Design the upper shell of a quadcopter's rear left arm, which carries a motor and hides its leads. The datum is the middle of the motor's seat, with x outward and z up. The motor has a 12 mm pilot, 1.5 mm long, four M3 threads on a 19 mm circle at 45° to x, and leads at x -11.4. A lower shell, held by the body, is welded on along a plane 6.6 mm below the datum that falls 22.1° inward; its lips are 0.9 mm thick and 1.2 mm high. At x -149 the arm meets a rubber ring against the body, 19.2 mm wide and 13.2 mm high above that plane. A round cap, 34 mm across, closes the motor end from below, along a plane that lies at z -13 on the motor's axis and rises outward by 0.2 mm per mm, and is held by a 1.6 mm tapping screw from outside at z -5.6. An antenna strip, 4 x 1 mm, stands at x -78.5 under a fin with a 12 x 8 mm foot at z -24. Thrust reaches 13.2 N. It flies in rain; 20,000 are needed a year.

A closed tube is the stiffest light arm, and two welded shells can be moulded and the leads laid in between. I choose PA6-GF30 for stiffness. At the root the moment is 13.2 x 149 = 1,970 N mm. The welded oval, 19.2 x 27 mm with 1.6 mm walls, has a section modulus of about 590 mm³, so the stress is only some 3 MPa before the weld passes the load to the lower shell.

The shell is an arched channel that slims to about 17 mm wide towards the motor. It runs into a round pod with a 2.2 mm deck, where the motor screws are put in from below. The deck has a 12.1 mm hole for the pilot, four 3.2 mm screw holes and a slot for the leads. Inside, the pod opens into the arm so that the leads can pass.

Rebates along both lower edges take the lower shell's lips, with 0.1 mm of room above them. A small plinth carries the fin: a 1.5 mm spigot locates it, and a slot through the plinth holds the antenna.

The part in build123d (millimetres):

```python
"""Rear left arm."""

from functools import cache
from math import atan2, cos, hypot, radians, tan
from build123d import *

PITCH = 5.5
SEAM_HEIGHT = 13.4
FRONT_MOTOR = (191.5, -170.8, 184)
REAR_MOTOR = (171.5, 170.8, 148)
FRONT_SWEEP, REAR_SWEEP = -34, 43.5  # of the left arms, from +x
CANT = 4  # of each motor about its arm
DRAFT = 1
COVE = 0.8
GAP = 0.1  # bond line, and play between mouldings
SCREW_16 = (1.3, 1.8, 3.6)
SCREW_2 = (1.6, 2.2, 4.2)
FLANK = [(44.1, -3, 0), (43.7, 11, 5), (37.4, 25, 10), (38.6, 95, 0)]  # x, z
TONGUE = [(37, -96.4, 0), (46, -96.1, 2), (57.2, -87.2, 2.5), (54.8, -82.6, 2), (46.2, -75.8, 2), (37, -74, 0)]  # x, y: carries the front arm
TONGUE_Z = (59, 62)
ARM_WALL = 1.6
FRONT_RISE, FRONT_DROP = 29.3, 7.2  # slope of the parting plane, and its depth at the shaft
FRONT_ARM = [(-184, -21, 23, 22, 19, -0.67), (-178, -16, 17, 16, 15, -0.67), (-168, -12.8, 13.2, 12.8, 12.8, -0.65), (-154, -11.5, 11.6, 11.4, 11.6, -0.55),
             (-130, -10.8, 10.8, 10.6, 10.8, -0.35), (-70, -10, 10, 9.5, 9.7, 0), (-27, -9.6, 9.6, 9, 9.2, 0), (-15, -10.6, 10.6, 8.7, 10.4, 0), (-5, -13, 13, 8, 13, 0)]
FRONT_SCREWS = [(-169, -6.5), (-165, 4.5), (-172, 6.5)]  # through the frame's tongue
FRONT_TIE_SCREW = (-143, 2.5)
ROOT_LAND = 0.6  # the root's flare ends blunt on the flank
REAR_RISE, REAR_DROP = 22.1, 6.6
REAR_ARM = [(-149, -9.6, 9.6, 13.8, 13.2, 0), (-126, -9.2, 9.2, 12.5, 12.5, 0), (-56, -8.7, 8.7, 11.4, 11.4, 0), (-27, -8.6, 8.6, 11, 10.8, 0), (-15, -9.8, 9.8, 10.3, 10.6, 0), (-5, -12.6, 12.6, 9.6, 10.6, 0)]
WELD_LIP = (0.5, 0.4, 1.2)
WELD_SPAN = (-160, -28)
POD_D, POD_DECK, POD_WALL = 34, 2.2, 2
POD_SEAM, POD_SEAM_SLOPE = 13, 0.2  # depth of the cap's seam at the shaft; it rises outward
POD_SCREW_Z, POD_SCREW_X = -5.6, 15.9
LEAD_X = -11.4
LEAD_D = 3
FRONT_FIN = (-92, 17, 13, -44, -33)  # x, length at foot and top, z of foot and top
REAR_FIN = (-78.5, 12, 7.5, -24, -14.5)
FIN_T, FIN_WALL = (8, 6), 1
AERIAL = (4, 1, 15)
PILOT_D = 12
MOTOR_PCD = 19
BODY = Pos(0, 0, SEAM_HEIGHT) * Rot(-PITCH, 0, 0)


def arm_place(front, side=1):
    """A motor's frame within the fuselage."""
    (x, y, z), sweep, cant = (FRONT_MOTOR, FRONT_SWEEP, -CANT) if front else (REAR_MOTOR, REAR_SWEEP, CANT)
    return BODY.inverse() * Pos(side * x, y, z) * Rot(0, 0, sweep if side > 0 else 180 - sweep) * Rot(side * cant, 0, 0)


def spot(place, *point):
    return (place * Pos(*point)).position


def way(place, *direction):
    return spot(place, *direction) - place.position


def slope(angle):
    return tan(radians(angle))


def oblong(u0, u1, v0, v1, r=0):
    return [(u0, v0, r), (u1, v0, r), (u1, v1, r), (u0, v1, r)]


def outline(corners, inset=0):
    """A wire through corners (u, v, radius), anticlockwise, moved inward by inset."""
    points, bends = [Vector(u, v) for u, v, _ in corners], []
    for k, (_, _, r) in enumerate(corners):
        a, b = (points[k] - points[k - 1]).normalized(), (points[(k + 1) % len(points)] - points[k]).normalized()
        turn = atan2(a.cross(b).Z, a.dot(b))
        inward = Vector(-a.Y - b.Y, a.X + b.X).normalized()
        corner, hand = points[k] + inward * (inset / cos(turn / 2)), 1 if turn > 0 else -1
        r = r and max(r - hand * inset, 0.3)
        leg = r * tan(abs(turn) / 2)
        bends.append((corner - a * leg, corner + inward * (hand * r * (1 / cos(turn / 2) - 1)), corner + b * leg, r))
    edges = []
    for (start, middle, end, r), following in zip(bends, bends[1:] + bends[:1]):
        if r:
            edges.append(Edge.make_three_point_arc(start, middle, end))
        edges.append(Edge.make_line(end, following[0]))
    return Wire(edges)


def prism(corners, start, end, plane=Plane.XY, inset=0, draft=0):
    """An outline drawn from start to end along the plane's normal; with draft it narrows on the way."""
    if not draft:
        return Solid.extrude(plane.offset(start) * Face(outline(corners, inset)), plane.z_dir * (end - start))
    return Solid.make_loft([plane.offset(start) * outline(corners, inset), plane.offset(end) * outline(corners, inset + abs(end - start) * slope(draft))], True)


def block(x0, x1, y0, y1, z0, z1):
    return Solid.make_box(abs(x1 - x0), abs(y1 - y0), abs(z1 - z0), Plane((min(x0, x1), min(y0, y1), min(z0, z1))))


def pin(start, direction, length, d, draft=0):
    """A round boss or core pin, d across at its start; with draft it narrows on the way."""
    plane = Plane(start, z_dir=direction)
    return Solid.make_cone(d / 2, d / 2 - length * slope(draft), length, plane) if draft else Solid.make_cylinder(d / 2, length, plane)


def post(x, y, z0, z1, d, draft=0):
    return pin((x, y, z0), (0, 0, z1 - z0), abs(z1 - z0), d, draft)


def coved(room):
    """A room with the edge of its roof rounded."""
    return room.solid().fillet(COVE, room.faces().sort_by(Axis.Z)[-1].edges())


def flow(rows, count):
    """Rows at even steps, on curves that pass through the given ones and never overshoot them."""
    steps = [max(abs(v - u) for u, v in zip(a, b)) ** 0.6 for a, b in zip(rows, rows[1:])]
    rates = [[(v - u) / h for u, v in zip(a, b)] for a, b, h in zip(rows, rows[1:], steps)]
    slopes = [rates[0], *([2 * p * q / (p + q) if p * q > 0 else 0 for p, q in zip(a, b)] for a, b in zip(rates, rates[1:])), rates[-1]]
    out = []
    for i in range(count):
        s, k = i * sum(steps) / (count - 1), 0
        while k < len(steps) - 1 and s > steps[k]:
            s, k = s - steps[k], k + 1
        t, h = s / steps[k], steps[k]
        out.append([(1 + 2 * t) * (1 - t) ** 2 * a + t * (1 - t) ** 2 * h * p + t * t * (3 - 2 * t) * b + t * t * (t - 1) * h * q
                    for a, b, p, q in zip(rows[k], rows[k + 1], slopes[k], slopes[k + 1])])
    return out


def arch(a, b, rise, full=0, draft=0):
    """Half an oval from a to b; full runs from 0, an ellipse, to 1, nearly square."""
    middle, half = (a + b) / 2, (b - a) / 2
    low, wide = 0.628 + 0.372 * full, 0.507 + 0.45 * full
    high, foot = 1.6 - low / 2, 1 - low * rise.length * slope(draft) / half.length
    return Edge.make_bezier(*(middle + half * u + rise * v for u, v in ((-1, 0), (-foot, low), (-wide, high), (wide, high), (foot, low), (1, 0))))


def parting_z(front, x):
    return x * slope(FRONT_RISE) - FRONT_DROP if front else x * slope(REAR_RISE) - REAR_DROP


@cache
def limb(front, half, inset=0):
    """The upper (1) or lower (-1) half of an arm; with inset, the room inside it."""
    rows = flow(FRONT_ARM if front else REAR_ARM, 20 if front else 12)
    sections = []
    for k, (x, y0, y1, below, above, skew) in enumerate(rows):
        a, b = rows[max(k - 1, 0)], rows[min(k + 1, len(rows) - 1)]
        rate = [(v - u) / (b[0] - a[0]) for u, v in zip(a, b)]
        climb = slope(FRONT_RISE if front else REAR_RISE) + (rate[4] if half > 0 else -rate[3])
        y0, y1 = y0 + inset * hypot(1 + skew * rate[1], rate[1]), y1 - inset * hypot(1 + skew * rate[2], rate[2])
        x += (-0.3 if k == 0 else 0.3 if k == len(rows) - 1 else 0) * bool(inset)
        past = 0.4 * bool(inset)
        left, right = (Vector(x + skew * y, y, parting_z(front, x + skew * y) - half * past) for y in (y0, y1))
        rise = (above if half > 0 else below) + past - inset * hypot(1, climb)
        sections.append(Wire([arch(left, right, Vector(0, 0, half * rise), (0.25 if half > 0 else 0.45) if front else 0.1, 2), Edge.make_line(right, left)]))
    return Solid.make_loft(sections)


def pod_seam(lift=0):
    return Plane((0, 0, lift - POD_SEAM), x_dir=(0, 1, 0), z_dir=(-POD_SEAM_SLOPE, 0, 1))


def pod_ring():
    return post(0, 0, 0, -25, POD_D - 2 * POD_SEAM * slope(1.5), -1.5).split(pod_seam())


def beside_flank(gap=0):
    """The fuselage's side of the left flank, in the front arm's frame."""
    (x0, z0, _), (x1, z1, _) = FLANK[-2:]
    return arm_place(True).inverse() * prism([(0, z0, 0), (x0 + gap, z0, 0), (x1 + gap, z1, 0), (0, z1, 0)], 20, 140, Plane.XZ)


@cache
def tongue(grow=0):
    """The frame's lug for the left front arm, tapered for its slide."""
    (low, high), root, tip = TONGUE_Z, TONGUE[0][0] - 1, TONGUE[0][0] + 24
    taper = (tip - root) * slope(DRAFT)
    return (prism(TONGUE, low - 1, high + 1, inset=-grow) & prism([(root, low, 0), (tip, low + taper, 0), (tip, high - taper, 0), (root, high, 0)], 50, 110, Plane.XZ)).solid()


def tongue_z(x, y, face):
    """Where a front arm's screw at x, y meets the tongue's lower (0) or upper (1) face, in the arm's frame."""
    start, along = spot(arm_place(True), x, y, 0), way(arm_place(True), 0, 0, 1)
    normal = Vector(slope(DRAFT) * (2 * face - 1), 0, 1)
    return (Vector(TONGUE[0][0] - 1, 0, TONGUE_Z[face]) - start).dot(normal) / along.dot(normal)


def fin_outline(front, z, inset=0):
    """The fin's section at height z, about its own middle."""
    _, foot, top, z0, z1 = FRONT_FIN if front else REAR_FIN
    share = (z - z0) / (z1 - z0)
    length, thick = foot + (top - foot) * share, FIN_T[0] + (FIN_T[1] - FIN_T[0]) * share
    return outline(oblong(-length / 2, length / 2, -thick / 2, thick / 2, 0.36 * thick), inset)


def fin_body(front, z0, z1, inset=0):
    x = (FRONT_FIN if front else REAR_FIN)[0]
    return Solid.make_loft([Pos(x, 0, z) * fin_outline(front, z, inset) for z in (z0, z1)], True)


def front_bosses():
    """Each screw of a front arm: x, y, z where the lower shell's boss ends and z where the arm's begins."""
    x, y = FRONT_TIE_SCREW
    return [*((u, v, tongue_z(u, v, 0), tongue_z(u, v, 1)) for u, v in FRONT_SCREWS), (x, y, parting_z(True, x) - 3, parting_z(True, x) - 3)]


def motor_screws():
    return [(place.position.X, place.position.Y) for place in PolarLocations(MOTOR_PCD / 2, 4, 45).local_locations]


def root_face(half):
    """The face of a front arm's half that looks at the flank."""
    inward = way(arm_place(True).inverse(), -1, 0, 0)
    return half.faces().filter_by(GeomType.PLANE).filter_by(lambda face: face.normal_at().get_angle(inward) < 2 * DRAFT).sort_by(SortBy.AREA)[-1]


def root_land(half):
    """Carries that face straight on to the flank, along the parting plane."""
    along = way(arm_place(True).inverse(), -1, 0, 0).project_to_plane(parting_plane(True, FRONT_DROP))
    return Solid.extrude(root_face(half), along * (2 * ROOT_LAND)) - beside_flank(GAP / 2)


@cache
def arm(front):
    """The left arm's upper shell with its motor pod and the fin's plinth."""
    fin_x, _, _, foot, _ = FRONT_FIN if front else REAR_FIN
    base = parting_z(front, fin_x) + 2
    half = (FRONT_ARM if front else REAR_ARM)[-2][2] - 0.3
    notch = block(-20, -8, -half, half, -25, 0).split(parting_plane(front, 0.1), Keep.BOTTOM)  # opens the pod to the arm
    with BuildPart() as part:
        add(limb(front, 1) & block(-250, -11.5, -50, 50, -200, -0.4))
        add([pod_ring() - notch, fin_body(front, base, foot).split(parting_plane(front, 1)), fin_body(front, foot - 0.5, foot + 1.5, FIN_WALL + GAP / 2)])
        add([limb(front, 1, ARM_WALL) & block(-250, -10.5, -50, 50, -200, -POD_DECK - 0.1), fin_body(front, base - 1, foot - 0.8, ARM_WALL)], mode=Mode.SUBTRACT)
        add(coved(post(0, 0, -POD_DECK, -25, POD_D - 2 * POD_WALL - 0.5, -1.5)), mode=Mode.SUBTRACT)
        add(weld_lips(front, room=GAP), mode=Mode.SUBTRACT)
        if front:
            add(post(x, y, high - 0.5 * (low != high), high + 25, SCREW_2[2], -DRAFT) - roof_of(front) for x, y, low, high in front_bosses())
            add(beside_flank(GAP / 2 + ROOT_LAND), mode=Mode.SUBTRACT)
            add(root_land(part))
            add([arm_place(True).inverse() * tongue(), *(post(x, y, high - 1, low + 9, SCREW_2[0]) for x, y, low, high in front_bosses())], mode=Mode.SUBTRACT)
        with BuildSketch():
            Circle(PILOT_D / 2 + GAP / 2)
            with Locations(*motor_screws()):
                Circle(1.6)
            with Locations((LEAD_X, 0)):
                SlotOverall(7, LEAD_D + 0.8, rotation=90)
        extrude(amount=-POD_DECK - 0.2, mode=Mode.SUBTRACT)
        add([block(fin_x - AERIAL[0] / 2 - GAP, fin_x + AERIAL[0] / 2 + GAP, -AERIAL[1] / 2, AERIAL[1] / 2 + GAP, foot - 2, foot + 3),
             pin((12, 0, POD_SCREW_Z), (1, 0, 0), 8, SCREW_16[1]), pin((POD_SCREW_X, 0, POD_SCREW_Z), (1, 0, 0), 3, 3.5)], mode=Mode.SUBTRACT)
    return part.part


def parting_plane(front, lift=0):
    return Plane((0, 0, parting_z(front, 0) + lift), x_dir=(0, 1, 0), z_dir=(-slope(FRONT_RISE if front else REAR_RISE), 0, 1))


@cache
def roof_of(front, half=1):
    """What lies beyond the middle of the upper (1) or lower (-1) shell's wall, near the root."""
    return block(-200, -120, -30, 30, -160, -40).split(parting_plane(front, half * 0.5), Keep.TOP if half > 0 else Keep.BOTTOM) - limb(front, half, ARM_WALL / 2)


def weld_lips(front, melt=0, room=0):
    """The shear joint along both seams: a lip of the lower shell, which stands in a rebate of the arm and is welded there by ultrasound. With melt, as moulded."""
    (outside, inside, high), lips = WELD_LIP, []
    rows = [row for row in flow(FRONT_ARM if front else REAR_ARM, 20 if front else 12) if WELD_SPAN[0] < row[0] < WELD_SPAN[1]]
    section = [(0.1, -4.5), (outside + melt + 0.03, -0.6), (outside + melt, high + room), (-inside, high + room), (-inside - 0.1, -4.5)]
    for side, edge in ((-1, 1), (1, 2)):
        seam = [(row[0] + row[5] * row[edge] + 1.2 * (k == 0), abs(row[edge]) - ARM_WALL) for k, row in enumerate(rows)]
        lips.append(Solid.make_loft([Wire.make_polygon([(x, side * (y + u), parting_z(front, x) + v) for u, v in section]) for x, y in seam], True))
    return lips


shape = arm(False)
side = 1

with BuildPart() as part:
    add(shape)
    if side < 0:
        mirror(about=Plane.XZ, mode=Mode.REPLACE)

result = part.part
```
